A reticle pod is lowered by hand onto the station of a bench-top opener. One guide on its left and one on its right bring it to its place.
- The pod weighs up to 5.5 kg. Its polycarbonate flange is 216 mm wide, 243 mm long and 22 mm high, and comes to rest 2 mm above the deck.
- The guiding face stands 108.5 mm from the station's centre. It must catch a pod that comes down 3 mm off centre.
- The deck has two M3 threads for each guide, 14 mm outward of the guiding face and 106 mm apart.
- Fitters set the guides against a master pod, then clamp them.
- The deck ends 158 mm from the station's centre, and its top edge is rounded by 5 mm. On the left, a parked shell begins 34.5 mm outward of the guiding face.
- ISO class 5 room; wiped with dilute isopropanol.
- 200 a year.

What matters here is a straight face at the right distance, with a lead-in above it. The guide is a bar milled from aluminium 6061-T6, and hard anodised because the pod's flange rubs on it at every lowering.

It is 19 mm high. The top 5 mm slope back at 30°, which gives 5 × tan 30° = 2.9 mm of lead-in; with the 0.5 mm of play, a pod may come down 3.4 mm off centre. The straight face below covers the lowest 12 mm of the flange.

A width of 26 mm leaves 8.5 mm to the parked shell. At a length of 155 mm the outer corners lie √(134.5² + 77.5²) = 155 mm from the station's centre, inside the deck's outline. The deck's flat ends at 158 − 5 = 153 mm, so on the right these corners stand 2 mm out over the rounded edge, about 0.5 mm clear of it; the rest of the bar lies flat.

Two slots run square to the guiding face, so that the bar can be moved against the master pod before it is clamped. The screw heads sit on a floor 6 mm above the deck and end 10 mm below the guide's top, out of the pod's way.

The flange is longer than the guide, so a pod that comes down twisted rubs on the ends of the guiding face and its lead-in. Sharp edges there would scrape particles off the flange, and the hard anodising would chip on them. A hard anodised layer of 25 µm wants a radius of about 0.8 mm; these edges are rounded by 1.5 mm, like those at the top's ends and back. That leaves 155 − 2 × 1.5 = 152 mm of straight face.

The part in CadQuery (millimetres):

```python
"""Side guide, as it stands on the right. x runs outward from the guiding face, y along it from its middle, z up from the deck."""

import math
import cadquery as cq

GUIDE_LEAD = 5
GUIDE_LEAD_ANGLE = 30
GUIDE_BEVEL = GUIDE_LEAD * math.tan(math.radians(GUIDE_LEAD_ANGLE))
GUIDE_EDGE, GUIDE_SLOT_W = 1.5, 6
SIDE_GUIDE_L, SIDE_GUIDE_W, SIDE_GUIDE_H = 155, 26, 19
SIDE_SLOT_AT, SIDE_SLOT_PITCH, SIDE_SLOT_L, SIDE_SEAT = 14, 106, 13, 6
CLEAR = {2.5: 2.9, 3: 3.4, 4: 4.5, 5: 5.5, 6: 6.6}

length = SIDE_GUIDE_L
width = SIDE_GUIDE_W
height = SIDE_GUIDE_H
slot_at = SIDE_SLOT_AT
slot_pitch = SIDE_SLOT_PITCH
slot_length = SIDE_SLOT_L
seat = SIDE_SEAT

bar = (
    cq.Workplane("XZ")
    .polyline([(0, 0), (width, 0), (width, height), (GUIDE_BEVEL, height), (0, height - GUIDE_LEAD)])
    .close()
    .extrude(length / 2, both=True)
    .edges("(#Y exc (<Z or >X)) or (>X and >Z)")  # the ends of guiding face, lead-in and top, and the top's back
    .fillet(GUIDE_EDGE)
)

slots = (
    cq.Workplane("XY", origin=(slot_at, 0, 0))
    .rarray(1, slot_pitch, 1, 2)
    .slot2D(slot_length + CLEAR[3], CLEAR[3])
    .extrude(height)
)
seats = (
    cq.Workplane("XY", origin=(slot_at, 0, seat))
    .rarray(1, slot_pitch, 1, 2)
    .slot2D(slot_length + GUIDE_SLOT_W, GUIDE_SLOT_W)
    .extrude(height)
)

result = bar.cut(slots).cut(seats)
```
